The loose end of a leg strap has to be fastened onto the strap itself, behind the thigh just above the knee, and opened again by feel.

- The strap is 20 mm wide and 1.5 mm thick, with a loop face outward. It curves round the leg at a radius of about 61 mm.
- The fastener is sewn under the strap's loose end over 12 mm.
- Load: 79 N along the strap, in shear.
- One hand must be able to free it without tools, also in a hurry.
- It must not be wider than the strap or scratch the other leg.
- Two a year, plus spares.

Hook tape suits the loop face that is already there. I cut it 20 mm wide, like the strap, and give it 75 mm of hooks. That is 15 cm² for 79 N, or 5.3 N/cm², below the 7 that new tape holds at the least. The margin shrinks with wear, so the tab is a spare part, sewn on and easily unpicked.

The first 12 mm lie under the strap's end for the seam. The rest follows the strap round the leg, so the load shears the hooks and does not peel them.

Beyond the hooks the tape runs on for 20 mm with its hooks shaved off. This free end lifts off the strap at 15° after a bend of 10 mm radius, so a finger finds it and gets under it. Pulling it peels the hooks row by row, which takes far less force than shearing them. The whole tab is 95 mm long and 1.5 mm thick.

CAD program (CadQuery, mm):

```python
"""Over knee rear strap tab."""

from math import cos, radians, sin
import cadquery as cq

WIDTH, PULL = 20, 20  # black loop-faced webbing, and the free end, which has no hooks
WEB, WEB_GAP = 1.5, 0.15  # thickness of all tapes, and the pile between two layers
LAYER = WEB + WEB_GAP
TAB_SEAM = 12  # a strap's end is sewn over this much of its hook tab
SLACK_R = 10  # the radius of a bend that no edge shapes
HALF = 60  # the leg's radius at the rear
HOOK, FLARE = 75, 15

# The tab is drawn from where it comes out under the strap's end, two layers up
HOOK_R = HALF + WEB / 2 + LAYER
start = -TAB_SEAM / HOOK_R
bend = start + HOOK / HOOK_R
tip = bend - radians(FLARE)
straight = PULL - SLACK_R * radians(FLARE)


def on_hooks(heading, gap):
    """A point of the hooked arc, so far to the left of its middle layer."""
    r = HOOK_R - gap
    return r * sin(heading), HOOK_R - r * cos(heading)


def on_lift(heading, gap, further=0):
    """A point of the bend away from the leg, or so much further straight on."""
    x, y = on_hooks(bend, -SLACK_R)
    r = SLACK_R + gap
    return x - r * sin(heading) + further * cos(heading), y + r * cos(heading) + further * sin(heading)


t = WEB / 2
hook_middle, lift_middle = (start + bend) / 2, (bend + tip) / 2

result = (
    cq.Workplane("XY")
    .moveTo(*on_hooks(start, t))
    .threePointArc(on_hooks(hook_middle, t), on_hooks(bend, t))
    .threePointArc(on_lift(lift_middle, t), on_lift(tip, t))
    .lineTo(*on_lift(tip, t, straight))
    .lineTo(*on_lift(tip, -t, straight))
    .lineTo(*on_lift(tip, -t))
    .threePointArc(on_lift(lift_middle, -t), on_hooks(bend, -t))
    .threePointArc(on_hooks(hook_middle, -t), on_hooks(start, -t))
    .close()
    .extrude(WIDTH / 2, both=True)
)
```
